Wanted: the rear one of the two shells that form a toy robot's left forearm, 50,000 a year. Measured from the elbow axis at the seam (x outward, y up the arm, z forward), the upper arm offers a fork with faces at x = -8.8 and 8.2, round seats of 4.9 mm that go 3 mm deeper, for pivots with friction rings of 2.5 mm bore and 1.5 cord, and the edge of its rear wall at y = 2.8, z = -12, on which the straight arm must stop against 25 N at the palm, 35 mm below the axis. The wrist's peg, 6.1 mm with a ring of the same cord at its foot and a 12 mm head from y = -20.8 up, turns ±90° about x = 2 until a lug under its head meets the front shell, which brings a screw boss at x = 2, y = -14 and a 1.6 mm peg at x = 0, y = 3.2.

Stopping the stretch is the hard job: 25 x 35 / 12 = 73 N on a small edge. I give the shell a squared heel, 13.8 mm wide and 13 deep, whose top comes up under the upper arm's rear wall with about 0.1 mm to spare. A rounded knuckle alone would slip past that edge.

The shell is ABS, 1.6 mm thick, moulded with the pull straight back. Each elbow pivot is half in this shell and half in the front one. It is 4.7 mm thick at the knuckle and steps down to 2.6 mm for the ring, which is squeezed in the 4.9 mm seat.

At the lower end a half bearing of 6.3 mm holds the wrist's peg, with a half groove of 8.6 mm for its ring. The peg's head sits above that bearing and can't pull out once the shells close. A clear way under the head lets a stop lug swing through to the front shell. One screw sleeve takes the boss, and a hole near the elbow takes the peg, so the halves can't twist.

The rib that carries the wrist's bearing is 11 mm wide and ends at y = -23.1, just below the lug's way. Carried up to the head at y = -20.9 and 16 mm wide, it would be a solid block up to about 4 mm thick behind the peg, and in a 1.6 mm shell that leaves a sink mark on the outside. The extra height would carry nothing, because the lug's way cuts the head's ledge away in this shell; the head rests on the front one. The low rib leaves about 2.5 mm at the thickest place, in the end that faces the wrist. It gives the peg 1.1 mm of bearing, 0.1 mm less than the tall one would.

The model, in CadQuery:

```python
"""Left forearm back."""

import math
import cadquery as cq


def lean(height, angle):
    return abs(height) * math.tan(math.radians(angle))


FOREARM = 28.6
WALL = 1.6
DRAFT = 1.5
RIB_DRAFT = 0.6
PLAY = 0.2
PIVOT_PLAY = 0.1
DOWEL_D, DOWEL_L = 1.6, 2  # the pegs that clock a pair of shells
GRIP = 0.1
GLAND = 2.6
GLAND_W = 1.8
SCREW_D = 2.3
SCREW_HOLE = 2.5
BOSS_D, TUBE_D, WELL_D, FLOOR, NEST = 2 * SCREW_D, 7.2, 4.8, 1.6, 1.2
KNUCKLE_X = (-8.6, 8)
ELBOW_RING, ELBOW_SEAT, ELBOW_L, ELBOW_STEP = 2.5, 4.9, 3, 1.7  # the pivots, stepped for their rings
FORE_RIM = [(0, 6), (4.4, 5.9), (7.1, 4.6), (7.9, 1.6), (7.95, -2), (8.7, -4.6), (11.2, -5.9), (14.6, -6.6), (16.9, -9.3), (17.5, -15), (16.3, -22), (13, -25.4),
            (8, -26), (2, -26), (-4, -26), (-9.6, -25.4), (-12.7, -22), (-13.6, -13.5), (-12.2, -8.4), (-9.6, -5), (-8.55, -2), (-8.5, 1.6), (-7.7, 4.6), (-4.8, 5.9)]
FORE_DEPTH, FORE_FULL, FORE_CROWN = 14, 2.1, (1.8, -17, 9, 2.5)
HEEL_X, HEEL_Y, HEEL_R, HEEL_DEPTH, HEEL_EDGE = (-7.2, 6.6), (-9, 3.08), 2.2, 13, 0.5  # its heel stops the stretch on the upper arm's wall
WRIST_X = 2
WRIST_T = 2.4
WRIST_PEG, WRIST_HEAD, WRIST_SEAT, WRIST_LUG_H = 6, 12, 5.1, 2
FORE_POST, FORE_PEG = (WRIST_X, -14, 0), (0, 3.2, 0)


def inset(points, by):
    """The points of a closed clockwise outline, moved inward."""
    ring = [cq.Vector(*p) for p in points]
    up = cq.Vector(0, 0, 1)
    moved = []
    for a, p, b in zip(ring[-1:] + ring, ring, ring[1:] + ring[:1]):
        n1, n2 = ((e.normalized()).cross(up) for e in (p - a, b - p))
        way = (n1 * (b - p).Length + n2 * (p - a).Length).normalized()
        moved.append(p + way * by)
    return moved


def smooth(points, z, like):
    """A closed curve through the points, paced like another outline."""
    steps = [0.0]
    for a, b in zip(like, like[1:] + like[:1]):
        steps.append(steps[-1] + math.dist(a, b))
    curve = cq.Edge.makeSpline([cq.Vector(p.x, p.y, z) for p in points], periodic=True, parameters=steps)
    return cq.Wire.assembleEdges([curve])


def pillow(wall=0):
    """The form's smooth body, that far under its skin; it starts 1 beyond the seam."""
    cx, cy, a, b = FORE_CROWN
    wide, high = (max(abs(p[k] - c) for p in FORE_RIM) for k, c in enumerate((cx, cy)))
    ways = [((x - cx) / wide, (y - cy) / high) for x, y in FORE_RIM]
    crown = [cq.Vector(cx, cy, 0) + cq.Vector(a * u, b * v, 0) * (1 / (abs(u) ** 3 + abs(v) ** 3) ** (1 / 3)) for u, v in ways]
    run = (wide - a + high - b) / 2
    fine = [(1 - math.cos(t) ** (2 / FORE_FULL), math.sin(t) ** (2 / FORE_FULL)) for t in (math.pi / 4 * (1 - math.cos(math.pi * k / 400)) for k in range(401))]
    along = [0]
    for p, q in zip(fine, fine[1:]):
        along.append(along[-1] + math.hypot((q[0] - p[0]) * run, (q[1] - p[1]) * FORE_DEPTH))
    sections = []
    for k in range(11):
        inward, up = fine[min(range(401), key=lambda i: abs(along[i] - along[-1] * k / 10))]
        height = up * (FORE_DEPTH + 1 - wall)
        rim = inset(FORE_RIM, wall + lean(up * FORE_DEPTH, DRAFT))
        sections.append(smooth([p + (q - p) * inward for p, q in zip(rim, crown)], 1 - height, FORE_RIM))
    return cq.Workplane(obj=cq.Solid.makeLoft(sections))


def heel(wall=0):
    """The drafted pad at the heel, that far under the skin; its far edge is rounded."""
    (x0, x1), (y0, y1) = HEEL_X, HEEL_Y
    z0, z1 = 1.5, wall - HEEL_DEPTH

    def outline(z, shrink):
        return (
            cq.Sketch()
            .rect(x1 - x0 - 2 * shrink, y1 - y0 - 2 * shrink)
            .vertices()
            .fillet(HEEL_R - shrink)
            .moved(cq.Location(cq.Vector((x0 + x1) / 2, (y0 + y1) / 2, z)))
        )

    pad = cq.Workplane().placeSketch(outline(z0, wall), outline(z1, wall + lean(z1 - z0, DRAFT))).loft(ruled=True)
    return pad if wall else pad.faces("<Z").edges().fillet(HEEL_EDGE)


def prism(width, length, at, height, draft=RIB_DRAFT):
    """A block drawn from at; it narrows by the draft, or widens if that is negative."""
    by = 2 * lean(height, draft)
    return (
        cq.Workplane(origin=at)
        .rect(width, length)
        .workplane(offset=height)
        .rect(width - by, length - by)
        .loft(ruled=True)
    )


def turned(profile, plane="ZX", at=(0, 0, 0)):
    """A profile of (height, radius), revolved about the plane's x axis through at."""
    return cq.Workplane(plane, origin=at).polyline(profile).close().revolve(360, (0, 0, 0), (1, 0, 0))


def rod(d, start, end, plane="ZX", at=(0, 0, 0), draft=0):
    return turned([(start, 0), (start, d / 2), (end, d / 2 - lean(end - start, draft)), (end, 0)], plane, at)


end = WRIST_T + PLAY - FOREARM
seat = end + WRIST_SEAT
wrist = (WRIST_X, 0, 0)

# the elbow's pivots
x0, x1 = KNUCKLE_X[0] - ELBOW_L, KNUCKLE_X[1] + ELBOW_L
tip, r = (ELBOW_RING + GRIP) / 2, (ELBOW_SEAT - PLAY) / 2
pivots = turned([(x0, 0), (x0, tip), (x0 + ELBOW_STEP, tip), (x0 + ELBOW_STEP, r),
                 (x1 - ELBOW_STEP, r), (x1 - ELBOW_STEP, tip), (x1, tip), (x1, 0)], "XZ")

# covers the wrist's ring
cover = rod(WRIST_HEAD + 1, end - 1, end + 4, "YZ", wrist).intersect(
    prism(16, 2.45, (WRIST_X, end + 1.375, 0.5), -8.5)
)

shell = (
    pillow()
    .union(heel())
    .union(pivots)
    .union(cover)
    .cut(cq.Workplane().box(200, 200, 100, centered=(True, True, False)))
    .cut(pillow(WALL))
    .cut(heel(WALL))
)

# the sleeve round a screw well; the boss of the other piece nests in its end
tube = rod(TUBE_D, NEST, -60, at=FORE_POST, draft=-RIB_DRAFT)
peg_post = rod(DOWEL_D + 2.2, 0, -20, at=FORE_PEG, draft=-RIB_DRAFT)

# the wrist's rib; the back's ends below the lug's way, so that it doesn't sink
reach, top = 5.5, WRIST_SEAT - WRIST_LUG_H - 0.2
rib = prism(2 * reach, top + 2, (WRIST_X, end + (top - 2) / 2, 0), -50, -RIB_DRAFT)

# Ribs and bosses, ended inside the form's wall.
outside = (
    cq.Workplane(origin=(0, 0, 0.5 - 100))
    .box(200, 200, 200)
    .cut(pillow(WALL / 2))
    .cut(heel(WALL / 2))
)
for feature in (tube, peg_post, rib):
    shell = shell.union(feature.cut(outside))

# the wrist's openings
gland, bore = (WRIST_PEG + GLAND) / 2, (WRIST_PEG + GRIP + PLAY) / 2
shell = shell.cut(
    turned([(end - 1, 0), (end - 1, gland), (end + GLAND_W, gland), (end + GLAND_W, bore), (seat + 1, bore), (seat + 1, 0)], "YZ", wrist)
).cut(rod(WRIST_HEAD + 0.4, seat - WRIST_LUG_H - 0.1, seat + 0.5, "YZ", wrist))

# the screw well
hole = SCREW_HOLE / 2
well = turned([(NEST + 0.1, 0), (NEST + 0.1, BOSS_D / 2 + 0.25), (0, BOSS_D / 2 + 0.1), (0, hole),
               (-FLOOR, hole), (-FLOOR, WELL_D / 2), (-60, WELL_D / 2 + lean(60, RIB_DRAFT)), (-60, 0)], at=FORE_POST)

# the peg's hole, with a lead-in
peg, lead, depth = (DOWEL_D + PIVOT_PLAY) / 2, 0.2, DOWEL_L + 0.4
peg_hole = turned([(0.1, 0), (0.1, peg + lead + 0.1), (-lead, peg), (-depth, peg), (-depth, 0)], at=FORE_PEG)

result = shell.cut(well).cut(peg_hole)
```
